- Closes the input side of a robot's shoulder reducer and carries the input shaft's main bearing.
- Datum: the reducer's end face; plus is outward.
- Reducer: 66 bore below the datum, free down to −5, where the wave generator turns; twelve M4 threads on a 77 circle. Its grease must not pass.
- The cast fork cheek lies on the reducer from 0 to +6, with a 66 H7 bore and an 88 mm flat round it. Cheek and reducer must end up on one axis.
- Bearing: 12 x 28 x 8, sealed, inner end at +1. A 25 mm shaft flange turns below it, from −5 to +0.5.
- A 22 mm pulley hub begins at +10.5; a belt runs from +16.5.
- Loads: 150 N belt pull; the screws pass 178 N m between cheek and reducer.
- 1,500 a year; indoors, warm from the drive.

One pilot can centre the cheek, the reducer and the shaft together, so I make the cap a stepped plug. Its pilot of 65.96 mm runs from −4 to +6 through both bores. An O-ring groove round −2 seals inside the reducer, ahead of the joint face and all the screw holes.

It is turned from C45 and blackened. Steel expands like the bearing, so the press fit survives a warm joint. Pilot, groove and bearing seat are cut in one chucking, which keeps the shaft true to the gear.

The 86 mm flange is 4 mm thick. Twelve M4 screws clamp flange, cheek and reducer in one stack; each passes 178 / 0.0385 / 12 = 385 N by friction. Their heads end at +14, 2.5 mm short of the belt.

The bearing sits from +1 to +9 behind a 1 mm lip, and its own seals keep the grease from passing through the middle. Below it the bore opens to 29 mm, 2 mm clear of the shaft's flange.

The model, in build123d:

```python
"""Shoulder cap."""

import math
from collections import namedtuple
from functools import partial
from build123d import *

LEAD_IN = 0.5
PLAY = 0.04
PRESS = 0.01
CLEARANCE = {2: 2.4, 3: 3.4, 4: 4.5, 5: 5.5, 8: 9}
Cord = namedtuple("Cord", "d width depth at")
THICK_CORD = Cord(1.5, 2, 1.2, 2)
Reducer = namedtuple("Reducer", "outer ring length inner bore outer_circle inner_circle screws thread cam sunk cord seal")
SIZE_25 = Reducer(110, 22, 34, 85, 66, 102, 77, 12, 4, 12, 5, THICK_CORD, 87)
Bearing = namedtuple("Bearing", "name bore outer width")
B6001 = Bearing("6001", 12, 28, 8)
B696 = Bearing("696", 6, 15, 5)
Fork = namedtuple("Fork", "hub face cheek floor seat rim wall")
ARM_FORK = Fork(56, 57, 58, 62.4, 63, 72, 4)
Cap = namedtuple("Cap", "reducer bearing nose fork flange flange_d")
SHOULDER_CAP = Cap(SIZE_25, B6001, B696, ARM_FORK, 4, 86)
CAP_LIP = 1


def lean(height, degrees):
    return height * math.tan(math.radians(degrees))


def polar(radius, degrees):
    return radius * math.cos(math.radians(degrees)), radius * math.sin(math.radians(degrees))


def bolt_circle(diameter, holes):
    return [polar(diameter / 2, (k + 0.5) * 360 / holes) for k in range(holes)]


def spots(plane, points, height=0):
    """The plane, moved to each of the points on it."""
    return [Plane(plane.from_local_coords((x, y, height)), plane.x_dir, plane.z_dir) for x, y in points]


def facing(origin, out, along=None):
    return Plane(origin, along or ((0, 1, 0) if abs(out[0]) == 1 else (1, 0, 0)), out)


def hull(circles, grow=0):
    """Arcs and tangents anticlockwise round circles (x, y, radius); a negative radius is a hollow."""
    rounds = [(Vector(x, y), r + grow) for x, y, r in circles]
    pairs = list(zip(rounds, rounds[1:] + rounds[:1]))
    normals = [math.degrees(math.atan2((b - a).Y, (b - a).X) - math.acos((ra - rb) / (b - a).length)) for (a, ra), (b, rb) in pairs]
    edges = []
    for k, ((a, ra), (b, rb)) in enumerate(pairs):
        start, end = normals[k - 1], normals[k]
        turn = (end - start) % 360 if ra > 0 else -((start - end) % 360)
        edges.append(Edge.make_three_point_arc(*(a + polar(ra, start + turn * t) for t in (0, 0.5, 1))))
        edges.append(Edge.make_line(a + polar(ra, end), b + polar(rb, end)))
    return Wire(edges)


def cornered(corners, grow=0):
    """An anticlockwise polygon with rounded corners (x, y, radius)."""
    points, circles = [Vector(x, y) for x, y, _ in corners], []
    for k, point in enumerate(points):
        into, onward = (point - points[k - 1]).normalized(), (points[(k + 1) % len(points)] - point).normalized()
        bend = math.copysign(1, into.cross(onward).Z)
        radius = bend * max(corners[k][2] + bend * grow, 0.8)
        centre = point + (into + onward).cross(Vector(0, 0, 1)) * ((grow - radius) / (1 + into.dot(onward)))
        circles.append((centre.X, centre.Y, radius))
    return hull(circles)


def oblong(x0, x1, y0, y1, radius):
    return partial(cornered, [(x0, y0, radius), (x1, y0, radius), (x1, y1, radius), (x0, y1, radius)])


def slab(outline, low, high, grow=0, plane=Plane.XZ):
    return Solid.extrude(Face(outline(grow).moved(plane.offset(low).location)), plane.z_dir * (high - low))


def rod(plane, diameter, low, high, draft=0):
    """A round that has its diameter at high, and grows by the draft toward low."""
    if draft:
        return Solid.make_cone(diameter / 2 + lean(high - low, draft), diameter / 2, high - low, plane.offset(low))
    return Solid.make_cylinder(diameter / 2, high - low, plane.offset(low))


def remove(*solids):
    for solid in solids:
        add(solid, mode=Mode.SUBTRACT)


Cut = namedtuple("Cut", "kind plane d depth over size", defaults=(0, 0, None))


def drilled(plane, points, diameter, depth, over=0):
    return [Cut("drill", p, diameter, depth, over) for p in spots(plane, points)]


def pilot_hole(cut):
    """Diameter and full depth of the drilled hole."""
    if cut.kind == "tap":
        return round(cut.d - cut.size, 2), cut.depth + 2 * cut.size
    return (round(cut.d - 0.2, 1), cut.depth + 1) if cut.kind == "ream" else (cut.d, cut.depth)


def chips(cut):
    """What a feature takes away."""
    top, r = cut.over + 0.3, cut.d / 2
    if cut.kind in ("face", "field"):
        x, y = cut.size[0] / 2, cut.size[1] / 2
        return slab(oblong(-x, x, -y, y, r or 1), -cut.depth, top, plane=cut.plane)
    if cut.kind == "pocket":
        return rod(cut.plane, cut.d, -cut.depth, top)
    if cut.kind == "back":
        return rod(cut.plane, cut.d, -cut.depth, 0)
    if cut.kind == "spigot":
        half = [(r, top), (r + 8, top), (r + 8, -cut.depth), (r, -cut.depth)]
    elif cut.kind == "seat":
        half = [(0, top), (r + LEAD_IN, top), (r + LEAD_IN, 0), (r, -LEAD_IN), (r, -cut.depth), (0, -cut.depth)]
    else:
        d, deep = pilot_hole(cut)
        half = [(0, top), (r, top), (r, -cut.depth)] + [(d / 2, -cut.depth), (d / 2, -deep)] * (cut.kind != "drill") + [(0, -deep - lean(d / 2, 20))]
    section = Face(Wire.make_polygon([cut.plane.from_local_coords((x, 0, z)) for x, z in half]))
    return Solid.revolve(section, 360, Axis(cut.plane.origin, cut.plane.z_dir))


def machine(cuts):
    holes = [chips(cut) for cut in cuts if cut.kind in ("tap", "ream")]
    remove(*(chips(cut) for cut in cuts if cut.kind not in ("tap", "ream", "drill")))
    remove(*filter(None, ([chips(cut) for cut in cuts if cut.kind == "drill"], holes)))


Turned = namedtuple("Turned", "start outside inside edge mouths", defaults=((), 0.3, (0, 0)))  # steps (diameter, up to z); radii at the bore's ends


def stepped(start, steps, edge, inside=False):
    """Points (radius, z) along turned steps, every outer corner chamfered."""
    way, points = -1 if inside else 1, []
    for k, (diameter, end) in enumerate(steps):
        r, begin = diameter / 2, steps[k - 1][1] if k else start
        proud = [r and (not 0 <= n < len(steps) or way * (diameter - steps[n][0]) > 2 * edge) for n in (k - 1, k + 1)]
        points += [(r - way * edge, begin), (r, begin + edge)] if proud[0] else [(r, begin)]
        points += [(r, end - edge), (r - way * edge, end)] if proud[1] else [(r, end - 0.5 * (k + 1 < len(steps) and abs(diameter - steps[k + 1][0]) < 0.1))]
    return points


def half_section(shape):
    inside = stepped(shape.start, shape.inside, shape.edge, True) or [(0, shape.start), (0, shape.outside[-1][1])]
    if shape.mouths[0]:
        inside[:2] = [(inside[1][0], inside[0][1])]
    if shape.mouths[1]:
        inside[-2:] = [(inside[-2][0], inside[-1][1])]
    section = upright(stepped(shape.start, shape.outside, shape.edge) + inside[::-1])
    for (r, z), radius in zip((inside[0], inside[-1]), shape.mouths):
        if radius:
            section = section.fillet_2d(radius, section.vertices().sort_by_distance((r, 0, z))[:1])
    return section


def upright(points):
    """A sketch of points (radius, z), to be revolved about z."""
    return Face(Wire.make_polygon([(r, 0, z) for r, z in points]))


def level(z, way=1):
    return facing((0, 0, z), (0, 0, way))


def inner_bolts(reducer):
    return bolt_circle(reducer.inner_circle, reducer.screws)


def cap_end(cap):
    return cap.fork.seat - cap.fork.face + cap.flange


def cap_bearing_at(cap):
    return cap_end(cap) - CAP_LIP - cap.bearing.width


def sealed_pilot(bore, cord, shoulder, end):
    """A pilot with an O-ring groove, which enters its bore as far as the shoulder."""
    pilot, middle = bore - PLAY, shoulder - cord.at
    return [(pilot, middle - cord.width / 2), (bore - 2 * cord.depth, middle + cord.width / 2), (pilot, end)]


def cap_shape(cap):
    """An input cap: it pilots the reducer in the cheek, seals in the circular spline's bore and holds the input shaft's main bearing"""
    end, outer, reducer = cap_end(cap), cap.bearing.outer, cap.reducer
    outside = [*sealed_pilot(reducer.bore, reducer.cord, 0, end - cap.flange), (cap.flange_d, end)]
    inside = [(outer + 1, cap_bearing_at(cap)), (outer - PRESS, end - CAP_LIP), (outer - 3, end)]
    return Turned(-2 * reducer.cord.at, outside, inside), drilled(level(end), inner_bolts(reducer), CLEARANCE[reducer.thread], cap.flange + 0.5)


def turning(shape, cuts):
    with BuildPart() as piece:
        revolve(half_section(shape), Axis.Z)
        machine(cuts)
    return piece.part


result = turning(*cap_shape(SHOULDER_CAP))
```
